Design one block that does two jobs inside a U-channel 43 mm wide: it closes a channel's end against a crossing rail, and it mounts a gearmotor. Take the block's front face and centre axis as datum. Screws through the channel's walls enter 8 mm behind the face and 16 mm either side of the axis. The rail's four M4 screws enter the face on a 32 mm square, 5.5 mm deep. At some of these joints a 14 mm flanged bearing in the rail's wall stands 1.5 mm into the block's middle hole and centres it. The gearmotor, 32 mm across, sits behind on four M4 screws on a 16 mm square, with a 13.95 mm spigot through the middle. A thrust bearing begins 2.5 mm in front of the face, and the 4 mm high screw heads must stay behind it. The frame joint sees 10.5 N m and the motor mount 2.4 N m. Yearly need: 24,000.

Both jobs need a flat plate with threads at its corners, so the block is a 4 mm plate, 42.8 mm square, with four posts that bring it to 12 mm. The posts start 12.5 mm from the centre lines, which leaves room for the round motor between them.

In each post three M4 holes meet: one from the face and two from the sides. The side holes begin 6 mm behind the face, so a rail screw that enters 5.5 mm stops short of a screw crossing there. At the frame joint 10.5 N m over 32 mm is shared by two screws, 164 N each.

The motor screws sit in counterbores 2 mm deep. Their heads then stand 2 mm in front of the face, 0.5 mm behind the bearing.

The block is sawn from a U-shaped 6061-T6 profile, which already has plate and legs. Milling divides the legs into posts. All crossing holes are drilled before any is tapped.

CAD program (build123d, mm):

```python
"""Quad block. Its flat face lies on z = 0, and four posts stand behind it."""

from math import sqrt
from build123d import *

CHANNEL = 48
WALL = 2.5
GRID = 8
LARGE_HOLE = 14  # H7, seat of a flanged bearing
PATTERN_R = GRID * sqrt(2)  # the square of 16 on which motors, hubs and wheels are bolted
LEAD_IN = 0.4
INSIDE = CHANNEL / 2 - WALL
M4 = 4
M4_CLEAR = 4.3
M4_COUNTERBORE = 7.5
BLOCK = 2 * INSIDE - 0.2  # slides between the walls of an extrusion that is 0.15 narrow
BLOCK_T = 4
BLOCK_H = 12
BLOCK_RELIEF = 1.5  # the plate's edge steps back between the posts
POST_IN = 12.5
POST_R = 2
RELIEF_R = 3.5
BLOCK_COUNTERBORE = 2  # sinks the motor screws below the thrust bearing
UP = (Align.CENTER, Align.CENTER, Align.MIN)


def turned(*corners):
    """The solid of revolution about z through corners (radius, z)."""
    with BuildPart() as body:
        with BuildSketch(Plane.XZ):
            Polygon(*corners, align=None)
        revolve(axis=Axis.Z)
    return body.part


post = BLOCK / 2 - POST_IN
with BuildPart() as block:
    with BuildSketch():
        Rectangle(BLOCK, BLOCK)
        with PolarLocations(BLOCK / 2 - BLOCK_RELIEF + 2 * RELIEF_R, 4):
            RectangleRounded(4 * RELIEF_R, 2 * POST_IN, RELIEF_R, mode=Mode.SUBTRACT)
    extrude(amount=BLOCK_T)
    with BuildSketch(Plane.XY.offset(BLOCK_T)) as posts:
        with GridLocations(BLOCK - post, BLOCK - post, 2, 2):
            Rectangle(post, post)
        fillet(posts.vertices().sort_by_distance((0, 0, 0))[:4], POST_R)
    extrude(amount=BLOCK_H - BLOCK_T)
    add(turned((0, 0), (LARGE_HOLE / 2 + LEAD_IN / 2, 0), (LARGE_HOLE / 2, LEAD_IN / 2), (LARGE_HOLE / 2, BLOCK_T - LEAD_IN),
               (LARGE_HOLE / 2 + LEAD_IN, BLOCK_T), (0, BLOCK_T)), mode=Mode.SUBTRACT)
    with PolarLocations(PATTERN_R, 4, 45):
        Cylinder(M4_CLEAR / 2, BLOCK_T, align=UP, mode=Mode.SUBTRACT)
        Cylinder(M4_COUNTERBORE / 2, BLOCK_COUNTERBORE, align=UP, mode=Mode.SUBTRACT)
    with PolarLocations(PATTERN_R, 4):
        Cylinder(M4 / 2, BLOCK_T, align=UP, mode=Mode.SUBTRACT)
    with GridLocations(4 * GRID, 4 * GRID, 2, 2):
        Cylinder(M4 / 2, BLOCK_H, align=UP, mode=Mode.SUBTRACT)
    with BuildSketch(Plane.XZ, Plane.YZ):
        with Locations((-2 * GRID, GRID), (2 * GRID, GRID)):
            Circle(M4 / 2)
    extrude(amount=BLOCK, both=True, mode=Mode.SUBTRACT)

result = block.part
```
